A drone lands on two tubular skids. Each skid passes through a pair of leg plates and would slide out lengthwise if nothing held it.

- Skid: aluminium tube, 16 mm outside, 1.5 mm wall.
- Leg plates: inner faces 36 mm apart, each with a 16.2 mm hole for the skid. Their feet are rounded to 15 mm radius about the skid's axis.
- The ground is 21 mm below that axis.
- Hold the skid against a push of 170 N either way along its axis, from a landing with sideways drift.
- The skid must come out for replacement, and must not be drilled.
- Mud, rain and vibration.
- Production: 20 a year.

The space between the leg plates is free, so a collar there can stop the skid in both directions at once. It is 35.8 mm long in a 36 mm gap, which leaves 0.2 mm for assembly.

I turn it from 6061-T6 and anodise it. The bore is 16.2 mm, the same as in the leg plates, so the skid slides through all three in one push. The outside is 24 mm, well inside the rounded feet and 9 mm clear of the ground.

One M4 set screw, halfway along, clamps the undrilled tube. It goes in with removable thread lock, since vibration could otherwise loosen it. The 3.9 mm wall just holds a 4 mm long screw. Whether its grip reaches 170 N on a thin tube has to be tested.

The end faces spread the push over about 180 mm² of leg plate, under 1 MPa. Chamfers of 0.5 mm guide the tube in.

The part in FreeCAD (millimetres):

```python
"""Skid collar."""

import FreeCAD as App
import Part
from FreeCAD import Vector

LEAD_IN = 0.5
SKID_SEAT = 16.2
COLLAR_D, COLLAR_L = 24, 35.8
TO_X = Vector(1, 0, 0)

collar = Part.makeCylinder(COLLAR_D / 2, COLLAR_L)
collar = collar.cut(Part.makeCylinder(SKID_SEAT / 2, COLLAR_L))
rims = [e for e in collar.Edges if isinstance(e.Curve, Part.Circle)]
collar = collar.makeChamfer(LEAD_IN, rims)

# Radial hole through the +X wall, run 1 mm past the outside
drill = Part.makeCylinder(4 / 2, COLLAR_D / 2 + 1, Vector(0, 0, COLLAR_L / 2), TO_X)

result = collar.cut(drill)
Part.show(result)
```
